- Job: closes the right end of a rounded housing that lies crosswise on a robot's back.
- Datum: the housing's level axis, 530 mm above the ground and 345 behind the body's middle; distances run outward from the robot's centre plane.
- The housing's barrel ends at 285. Its outer radius there is 121.5, and its surface already leans in by 11 degrees.
- A ring on the barrel reaches 12 mm further out, with an outer radius that falls from 117.2 to 114.3.
- The body's shell passes through the lower front of this space. Its half width and rearmost point are 333 and 490 at height 450, and 330 and 440 at 520, as superellipses of exponent 3.4 to 3.2. Joints between shells are 1 mm, filled with sealant.
- Nothing may stand out past 420.
- Visitors touch it; rain. Two a year.

The cap must carry on the barrel's curve and end softly, since people brush against it. Its outside is the end of an ellipsoid: 125 in radius, with a half axis of 150 along the housing that starts at 250. So it leaves the seam at the barrel's own angle and ends at 400.

The body's shell cuts into it at the lower front, so the cap is trimmed there along that shell's surface, 1 mm clear. A spun or thermoformed dome would need a tool and then this curved trim by hand. For two a year I sinter it in PA12, trim included, and paint it.

The wall is 4 mm. Its inside then lies 0.3 outside the barrel's ring, which is a glue gap. The ring centres the cap and gives a bond 12 wide, so it needs no screws, bosses or flange of its own.

The part in build123d (millimetres):

```python
"""Bulb end right. The origin lies on the ground below the body's middle; x runs to the robot's left, so this end lies at negative x, y runs to the rear and z up."""

import functools
import math
from bisect import bisect
from itertools import accumulate
from build123d import *

Z = Vector(0, 0, 1)
FAR = 900
BASE_WALL = 4
SEAM = 1
BASE = [(225, 338, -398, 545, 2, 3.5, 0), (270, 337, -390, 540, 2, 3.5, 0), (370, 335, -362, 520, 2, 3.5, 0), (450, 333, -343, 490, 2, 3.4, 0), (520, 330, -328, 440, 2.1, 3.2, 0),
        (560, 323, -317, 395, 2.1, 3, 0), (600, 299, -299, 335, 2.1, 2.5, 0), (650, 265, -267, 262, 2, 2, 0)]
BULB_Y = 345
BULB_Z = 530
BULB_R = 125
BULB_STRAIGHT = 250
BULB_SEAM = 285
BULB_END = 400


def block(x0=-FAR, x1=FAR, y0=-FAR, y1=FAR, z0=0, z1=2 * FAR):
    return Solid.make_box(x1 - x0, y1 - y0, z1 - z0, Plane((x0, y0, z0)))


def row_at(rows, u):
    """The row at u, on curves that pass through the rows and never overshoot."""
    k = min(max(bisect([r[0] for r in rows], u) - 1, 0), len(rows) - 2)
    rate = lambda j, i: (rows[j + 1][i] - rows[j][i]) / (rows[j + 1][0] - rows[j][0])

    def slope(j, i):
        p, q = rate(max(j - 1, 0), i), rate(min(j, len(rows) - 2), i)
        return 2 * p * q / (p + q) if p * q > 0 else 0

    h = rows[k + 1][0] - rows[k][0]
    t = (u - rows[k][0]) / h
    return (u, *((1 + 2 * t) * (1 - t) ** 2 * rows[k][i] + t * (1 - t) ** 2 * h * slope(k, i) + t * t * (3 - 2 * t) * rows[k + 1][i] + t * t * (t - 1) * h * slope(k + 1, i) for i in range(1, len(rows[0]))))


def quadrant(a, b, n, count=9):
    fine = [(a * math.cos(t) ** (2 / n), b * math.sin(t) ** (2 / n)) for t in (math.pi / 2 * (1 - math.cos(math.pi * k / 200)) / 2 for k in range(200))] + [(0, b)]
    run = [0, *accumulate(math.dist(p, q) for p, q in zip(fine, fine[1:]))]
    spots = [(min(bisect(run, s := run[-1] * k / count) - 1, 199), s) for k in range(count + 1)]
    return [tuple(p + (q - p) * (s - run[i]) / (run[i + 1] - run[i]) for p, q in zip(fine[i], fine[i + 1])) for i, s in spots]


def level_ring(row):
    z, half, front, back, n_front, n_back, mid = row
    side = quadrant(half, back - mid, n_back)[::-1] + [(x, -y) for x, y in quadrant(half, mid - front, n_front)[1:]]
    return [Vector(x, mid + y, z) for x, y in side[1:] + [(-x, y) for x, y in side[-2::-1]]]


def hull(ring, rows, way, wall=0, count=14, shut=False, mirrored=False):
    """A smooth solid through the rows. With wall: the room inside it (negative: a skin so far outside), which ends one wall short of a shut last row."""
    fine = [row_at(rows, rows[0][0] + (rows[-1][0] - wall * shut - rows[0][0]) * k / 300) for k in range(301)]
    run = [0, *accumulate(math.hypot(b[0] - a[0], max(abs(v - u) for u, v in zip(a[1:5], b[1:5]))) for a, b in zip(fine, fine[1:]))]
    chosen = [fine[min(bisect(run, run[-1] * k / (count - 1) - 1e-9), 300)] for k in range(count)]
    grid = [ring(row) for row in [(-r[0], *r[1:]) for r in chosen[:0:-1]] * mirrored + chosen]
    wires = []
    for k, points in enumerate(grid):
        middle, moved = sum(points, Vector()) / len(points), []
        for j, p in enumerate(points):
            inward = (points[(j + 1) % len(points)] - points[j - 1]).cross(way).normalized()
            inward *= math.copysign(1, inward.dot(middle - p))
            rise = grid[min(k + 1, len(grid) - 1)][j] - grid[max(k - 1, 0)][j]
            moved.append(p + inward * (wall * min(math.hypot(1, rise.dot(inward) / rise.dot(way)), 3)))
        wires.append(Wire([Edge.make_spline(moved, periodic=True, parameters=list(range(len(moved) + 1)))]))
    return Solid.make_loft(wires)


def cut(*tools):
    add(list(tools), mode=Mode.SUBTRACT)


def keep(tool):
    add(tool, mode=Mode.INTERSECT)


@functools.cache
def base_body(wall=0):
    return hull(level_ring, BASE, Z, wall)


def bulb_body(wall=0):
    r, end = BULB_R - wall, BULB_END - wall
    nose = lambda side: Edge.make_ellipse(end - BULB_STRAIGHT, r, Plane((side * BULB_STRAIGHT, 0, 0)), 45 - 45 * side, 135 - 45 * side)
    half = Face(Wire([nose(1), Edge.make_line((BULB_STRAIGHT, r), (-BULB_STRAIGHT, r)), nose(-1), Edge.make_line((-end, 0), (end, 0))]))
    return Pos(0, BULB_Y, BULB_Z) * Solid.revolve(half, 360, Axis.X)


@functools.cache
def make_bulb_end_left():
    with BuildPart() as end:
        add(bulb_body())
        keep(block(x0=BULB_SEAM))
        cut(bulb_body(BASE_WALL))
        cut(base_body(-SEAM))
    return end.part


shape = make_bulb_end_left()

with BuildPart() as piece:
    mirror(shape, about=Plane.YZ)

result = piece.part
```
